The motor of a coolant pump needs a box on its side in which the supply cable meets the winding. Origin: centre of the motor's pad, z outward.

- Pad: 73 mm square, four M4 threads at (±21, ±29.5). A 1 mm gasket lies between and should be squeezed by 15%.
- Earthing post on the motor: 8.5 mm across at (0, 26), ending 5 mm above the box's underside. It must stay reachable inside.
- Leads: come out of the motor on both sides of the board.
- Terminal board: 32 x 48 x 8 mm, centred at (0, −3.5), two M4 screws 16 mm apart along y. Its studs stand 11 mm above it.
- Cable: M20 x 1.5 entry on the +x side.
- Lid: 75 mm square, four M4 screws at ±31.5 both ways.

The box must be bonded to the motor without a wire. Splash to IP55; 10,000 a year.

Bonding without a wire means metal, so the box is die cast in A380 and painted except where it must conduct. Four bare lands round the pad screws stand 0.85 mm proud. They touch the motor, and they stop the gasket at the wanted 15%.

The box is 33 mm deep. The board sits on two posts at 7 mm, so its studs end at 26 mm, 7 mm below the mouth. Two openings in the floor, beside the board, bring in the leads, and a third lets the earthing post through.

Walls are 2.5 mm and the floor 3 mm, with 1.7° of draft from 73 mm at the base to 75 mm at the mouth. Only at the cable entry is the wall thickened, to about 6 mm, for four turns of M20 thread; a milled seat there takes the fitting's seal. The lid screws' corners are cored from behind to avoid thick lumps.

CAD program (CadQuery, mm):

```python
"""Terminal box. Origin: centre of its underside, 0.85 mm outward from the motor's pad; z outward."""

from math import radians, tan
import cadquery as cq

DIE_DRAFT = 2
BOX_BASE = 73
BOX_MOUTH = 75
BOX_H = 33
BOX_R = 6
BOX_WALL = 2.5
BOX_FLOOR = 3
GASKET_GAP = 0.85
LID_SCREW = 31.5
BOX_SCREW = (21, 29.5)
LAND_D = 7.5
ENTRY_D, ENTRY_Y, ENTRY_Z, ENTRY_X, ENTRY_SEAT = 20, 19.5, 16.5, 36.4, 31  # M20 x 1.5
BOARD_Y = -3.5
BOARD_Z = 7
POLE_PITCH = 16
EARTH_Y = 26
EARTH_D = 8.5


def corners(x, y):
    return [(x, y), (-x, y), (-x, -y), (x, -y)]


def rounded_square(side, r):
    return cq.Sketch().rect(side, side).vertices().fillet(r).reset()


def notched_square(half, notch, r, inset=0):
    """A square that passes inside a screw boss at each corner."""
    half, notch = half - inset, notch - inset
    inner = notch + 0.1
    return (
        cq.Sketch()
        .rect(2 * half, 2 * notch)
        .rect(2 * notch, 2 * half)
        .clean()
        .vertices(cq.selectors.BoxSelector((-inner, -inner, -1), (inner, inner, 1)))
        .fillet(r + inset)
        .reset()
        .vertices(">X or <X or >Y or <Y")
        .fillet(1.8 - inset)
        .reset()
    )


def post(d, h, draft=DIE_DRAFT):
    """A boss or core pin, d across at its free end, which is h above (or below) the origin."""
    return cq.Solid.makeCone(
        d / 2 + abs(h) * tan(radians(draft)), d / 2, abs(h), dir=cq.Vector(0, 0, h)
    )


def posts(points, shape):
    return cq.Workplane().pushPoints(points).eachpoint(lambda loc: shape.moved(loc))


BOX_SLOPE = (BOX_MOUTH - BOX_BASE) / 2 / BOX_H
BOARD_SCREWS = [(0, BOARD_Y + s * POLE_PITCH / 2) for s in (1, -1)]


def box_room(wall=BOX_WALL, boss=4.2, inset=0):
    """The box's opening, which passes inside the four lid screws."""
    return notched_square(BOX_MOUTH / 2 - wall, LID_SCREW - boss, boss - 1, inset)


def box_casting():
    box = (
        cq.Workplane()
        .placeSketch(
            rounded_square(BOX_BASE, BOX_R - BOX_SLOPE * BOX_H),
            rounded_square(BOX_MOUTH, BOX_R).moved(cq.Location(cq.Vector(0, 0, BOX_H))),
        )
        .loft()
    )
    room = (
        cq.Workplane()
        .placeSketch(
            box_room(inset=BOX_SLOPE * (BOX_H - BOX_FLOOR)).moved(cq.Location(cq.Vector(0, 0, BOX_FLOOR))),
            box_room().moved(cq.Location(cq.Vector(0, 0, BOX_H))),
        )
        .loft()
    )
    box = box.cut(room)

    thick = [(30, ENTRY_Y - 14), (BOX_BASE / 2 - 0.3, ENTRY_Y - 14), (BOX_BASE / 2 - 0.3, 29), (30, 29)]
    pad = cq.Sketch().polygon(thick + thick[:1]).vertices("<X and <Y").fillet(2).reset()
    box = box.union(
        cq.Workplane(origin=(0, 0, 1)).placeSketch(pad).extrude(BOX_H - 4, taper=1.5)
    )  # thicker wall for the entry's thread

    for p, depth in zip(corners(LID_SCREW, LID_SCREW), (11, 20, 20, 20)):  # the corners are cored from behind
        box = box.cut(posts([p], post(4.2, depth)))
    box = box.union(posts(BOARD_SCREWS, post(8.5, BOARD_Z)))
    # bare lands: they stop the gasket's squeeze, and bond the box to the frame
    box = box.union(posts(corners(*BOX_SCREW), post(LAND_D, -GASKET_GAP)))
    box = box.cut(posts([(0, EARTH_Y, BOX_FLOOR)], post(EARTH_D + 2, -BOX_FLOOR, 3)))

    # the leads come in at both sides of the board
    leads = (
        cq.Sketch()
        .push([(19.5, BOARD_Y), (-19.5, BOARD_Y)])
        .rect(15, 39)
        .reset()
        .vertices()
        .fillet(4)
        .reset()
    )
    return box.cut(cq.Workplane().placeSketch(leads).extrude(BOX_FLOOR + 0.5, taper=-3))


box = (
    box_casting()
    .copyWorkplane(cq.Workplane(origin=(0, 0, BOX_H)))
    .pushPoints(corners(LID_SCREW, LID_SCREW))
    .hole(4, 8.3)
    .pushPoints(corners(*BOX_SCREW))
    .hole(4.5)
    .pushPoints(BOARD_SCREWS)
    .hole(4)
)

entry = cq.Workplane("YZ", origin=(ENTRY_X, ENTRY_Y, ENTRY_Z))
box = box.cut(entry.circle(ENTRY_SEAT / 2).extrude(3))
box = box.cut(entry.circle(ENTRY_D / 2).extrude(-12))

result = box
```
